A vacuum furnace's hot zone is a drum, 729.4 mm outside, with a gas plenum round it that ends short of the drum's mouth. This part carries the plenum's outer line on to the mouth. Depths are from the chamber's seal face.

- Behind it: the plenum's front ring, 825.3 mm outside, its front face 160 mm deep.
- Before it: a rim, 825.3 mm outside and 802 inside, its back 64.8 mm deep. The rim weighs 1.1 kg and has no other support.
- Six M8 hexagon screws on a 782 mm circle in the front ring must be reached with a socket from the front.
- Pins stand 5 mm out of the drum at 85 mm; their wires must stay within reach.
- The drum reaches an estimated 780 °C. The part should cut its radiation to the water-cooled chamber wall, 914 mm inside.
- Hot quench gas flows back along that wall.
- 12 pieces a year.

Without this part the drum's front 100 mm would face the cold wall directly. One sheet between a hot and a cold surface of like emissivity about halves the radiation, so a plain hoop is enough.

It is a strip of 1.9 mm stainless steel, rolled and TIG-welded, 160 − 64.8 = 95.2 mm long. Stainless steel stands the heat and welds to both rings. Besides itself it carries only the rim, 11 N.

I put it at the rings' outer edge, 825.3 mm across. From there inward, the collar leaves everything free: 46 mm to the drum, where the pins' wires are cut and bent, and (821.5 − 782) / 2 = 19.7 mm from each screw's axis, enough for a socket. The way in is through the rim, which is narrower: (802 − 729.4) / 2 = 36.3 mm to the drum, and (802 − 782) / 2 = 10 mm outside each screw's axis. A 13 mm socket, about 18 mm across, still passes straight in. Outside, (914 − 825) / 2 = 44.5 mm is left for the gas.

It has no openings.

The part in build123d (millimetres):

```python
"""Plenum collar. It carries the plenum's outside on to the mouth of the hot zone, and shades the chamber's wall from the drum's radiation.

z = 0 is its back edge, on the front ring, 160 mm deep; z runs forward, toward the mouth.
"""

from build123d import *

GA14 = 1.9
T5 = 4.76
ZONE_FRONT = 60
PLENUM_FRONT = 160
PLENUM_R = 412.65
CUT = Mode.SUBTRACT


def ring(outer, inner, z0, z1, mode=Mode.ADD, place=Location()):
    with BuildSketch(Plane(place * Pos(0, 0, z0))) as section:
        Circle(outer / 2)
        Circle(inner / 2, mode=CUT)
    extrude(section.sketch, z1 - z0, mode=mode)


d = 2 * PLENUM_R
wall = GA14
length = PLENUM_FRONT - ZONE_FRONT - T5

with BuildPart() as tube:
    ring(d, d - 2 * wall, 0, length)

result = tube.part
```
